- The seat for a small rope winch at the rear of a transporter's raised deck. The rope drops through it.
- Datum: the point under the middle of the drum's axis, on the seat.
- Winch feet: 16 wide and 90 long, centred 47 mm to each side. Four M8 threads on a 64 x 94 mm pattern.
- Rope: 6 mm, leaving 30 mm behind the axis.
- Under the seat a rope guide, 48 x 114 mm, shares the rear pair of screws. Its throat is 16 x 54 mm.
- Ahead: the upright face of a deck tube, 60 mm away. The seat is 14 mm above the tube's lower side.
- Below: two upright ribs, 8 mm thick, centred 70 mm to each side and reaching 105 mm back from the tube.
- Rope pull 9 kN, downward.
- Outdoor use; 50 a year.

The rope wanders along the drum, and in the guide's throat it can run 24 mm off the middle. The nearer rib then takes 9 x (70 + 24) / 140 = 6.04 kN. The winch foot stands 23 mm inside that rib, so the plate bends at 6,040 x 0.023 = 139 N m. Across the rope opening 92 mm of its length is left. At 6 mm thick that gives about 250 N/mm², which S355 carries.

It is a flat laser-cut piece, welded to tube and ribs and powder coated. The front edge is 220 mm wide for a long weld on the tube. The sides taper to 164 mm at the rear, still 8 mm outside the ribs, which leaves a ledge for the weld.

The rope opening is 30 x 70 mm, centred 30 mm behind the drum's axis. It is 7 to 8 mm larger all round than the guide's throat, so the rope rubs on the polished guide and never on a cut edge. Four 9 mm holes pass the M8 screws.

The part in CadQuery (millimetres):

```python
"""Winch plate. Its underside lies at z = 0, so the brief's datum, on the seat, is at z = 6."""

import cadquery as cq

LUG = 6
FRAME_TUBE = (60, 80, 3)
CLEAR = {3: 3.4, 4: 4.5, 6: 6.6, 8: 9, 10: 11, 12: 13.5}
TRAY_REAR = 1210
WINCH_X = 1090
DRUM_R = 30
WINCH_BOLTS = (64, 94)
WINCH_RIB_Y = 70
HAWSE_THROAT = (16, 54)

front, rear, half = TRAY_REAR - FRAME_TUBE[0] - WINCH_X, -62, WINCH_RIB_Y + 12
outline = [(front, -110), (front, 110), (rear, half), (rear, -half)]

rope_slot = (
    cq.Workplane("XY")
    .center(-DRUM_R, 0)
    .rect(HAWSE_THROAT[0] + 14, HAWSE_THROAT[1] + 16)  # wider than the throat of the hawse under it, so that the rope stays off its edges
    .extrude(LUG)
    .edges("|Z")
    .fillet(8)
)

plate = (
    cq.Workplane("XY")
    .polyline(outline)
    .close()
    .extrude(LUG)
    .edges("|Z")
    .edges("<X")
    .fillet(12)
    .cut(rope_slot)
    .faces(">Z")
    .workplane(origin=(0, 0, LUG))
    .rarray(*WINCH_BOLTS, 2, 2)
    .hole(CLEAR[8])
)

result = plate
```
